The outer tine of a grab's fixed jaw needs a side wall, two per grab and 240 a year. Take the cross tube's centre as (0, 0), x forward and z up in mm. The wall holds that 80 mm tube and 40 mm bars at (136, -351) and (326, -499). It backs a rolled gripping skin whose rear face starts beside the tube, 47 mm from its centre, and runs straight for 192 mm, then has R452 about (534, -24), then R547 about (619, 29). A 20 mm thick tip starts at (623, -507), rises at 6.6° and needs support under 112 mm of its length. The back skin's outside has R530 about (488, -75). The tine takes 33 kN across its tip, about 330 mm from the slot's root, half of it through this wall. Rock scrapes along it.

The cheek carries bending from the tip and locates everything it touches, so its outline is drawn from the skins. It is laser-cut from 15 mm S355.

At the slot's root it is 123 mm deep. Half the tine's moment is 16.5 × 0.33 = 5.4 kN m, which gives about 144 MPa in the cheek alone.

The front edge follows the gripping skin with 0.1 mm of fit-up gap, and a straight seat supports 112 mm of the tip. The back edge has a radius of 540 mm, 10 mm proud of the back skin, which leaves a corner for a weld laid from outside. Round the tube the end has a radius of 54 mm. Holes are 1.5 mm over tube and bar as rolled, and are shifted away from the gripping face, because tube and bars settle toward that face when the jaw is tacked face down.

The model, in CadQuery:

```python
"""Fixed cheek. The sketch's y is the brief's z, and the tube's centre lies at (37, 615) instead of (0, 0)."""

from math import asin, atan2, cos, degrees, dist, radians, sin
import cadquery as cq

FIT_UP = 0.1  # root gap of curved seams
STOCK_PLAY = 1.5
TUBE_D = 80
TIE_D = 40
CHEEK_T = 15
SKIN_T = 12
CHEEK_R = 54
FACE_R = 59
BACK_R = 540
TIP_T = 20
NOSE, TIP_SEAT = (72, 76), 112  # along the tip and under its face
FIXED_TUBE = (37, 615)


class Jaw:
    def __init__(self, hand, tube, face, back, tip, tip_way, ties):
        self.hand = hand
        self.tube = tube
        self.face = face
        self.back = back
        self.tip = tip
        self.tip_way = tip_way
        self.ties = ties


FIXED = Jaw(hand=1, tube=FIXED_TUBE, face=[(571, 591, 440), (656, 644, 535)], back=(525, BACK_R, BACK_R),
            tip=(660, 108), tip_way=6.6, ties=[(173, 264), (363, 116)])


def toward(angle):
    return cq.Vector(cos(radians(angle)), sin(radians(angle)))


def bearing(start, end):
    return degrees(atan2(end[1] - start[1], end[0] - start[0]))


def corner(point):
    return (point.x, point.y, 0)


def straights(chain):
    """The tangents that join a chain's arcs, each as (start, end, direction in degrees)."""
    found = []
    for first, second in zip(chain, chain[1:]):
        way = bearing(first, second) - degrees(asin((second[2] - first[2]) / dist(first[:2], second[:2])))
        left = toward(way + 90)
        found.append((cq.Vector(*first[:2]) - left * first[2], cq.Vector(*second[:2]) - left * second[2], way))
    return found


def beside(chain, left):
    """The parallel of an open chain, so far to its left, with a corner at each end."""
    moved = [(x, z, radius - left) for x, z, radius in chain]
    runs = straights(moved)
    return [corner(runs[0][0]), *moved[1:-1], corner(runs[-1][1])]


def backward(chain):
    return [(x, z, -radius) for x, z, radius in reversed(chain)]


def under_tip(jaw, along, depth):
    return cq.Vector(*jaw.tip) + toward(jaw.tip_way) * along - toward(jaw.tip_way + 90) * (jaw.hand * depth)


def face_line(jaw):
    return [(*jaw.tube, -jaw.hand * FACE_R), *jaw.face, (*jaw.tip, 0)]


def back_line(jaw):
    return [(*jaw.tube, jaw.hand * CHEEK_R), jaw.back, corner(under_tip(jaw, *NOSE))]


def under_face(jaw):
    return beside(face_line(jaw), -jaw.hand * (SKIN_T + FIT_UP))


def outline(jaw):
    """The cheek's closed outline: along the back to the tip, back under the face, and round the tube."""
    nose = [corner(under_tip(jaw, TIP_SEAT, TIP_T)), corner(under_tip(jaw, 0, TIP_T))]
    runs = straights(back_line(jaw) + nose + backward(under_face(jaw)))
    first = here = runs[0][0]
    path = cq.Workplane("XY").moveTo(first.x, first.y)
    for start, end, _ in runs:
        if (start - here).Length > 0.001:
            path = path.tangentArcPoint((start.x, start.y), relative=False)
        path = path.lineTo(end.x, end.y)
        here = end

    # the round end at the tube, with a step where the skin begins
    way = straights(face_line(jaw))[0][2]
    tube = cq.Vector(*jaw.tube)
    step = tube + toward(way + 90 * jaw.hand) * CHEEK_R
    top = tube - toward(way) * CHEEK_R
    return path.lineTo(step.x, step.y).threePointArc((top.x, top.y), (first.x, first.y)).close()


def stock_places(jaw, *places):
    """A jaw is tacked face down, so tube and bar lie against that side of their holes."""
    up = toward(straights(face_line(jaw))[0][2] - 90 * jaw.hand)
    return [(cq.Vector(*place) + up * (STOCK_PLAY / 2 - FIT_UP)).toTuple() for place in places]


jaw = FIXED

# The holes are wide enough for tube or bar as it is rolled.
plate = (
    outline(jaw)
    .pushPoints(stock_places(jaw, jaw.tube))
    .circle((TUBE_D + STOCK_PLAY) / 2)
    .pushPoints(stock_places(jaw, *jaw.ties))
    .circle((TIE_D + STOCK_PLAY) / 2)
    .extrude(CHEEK_T / 2, both=True)
)

result = plate
```
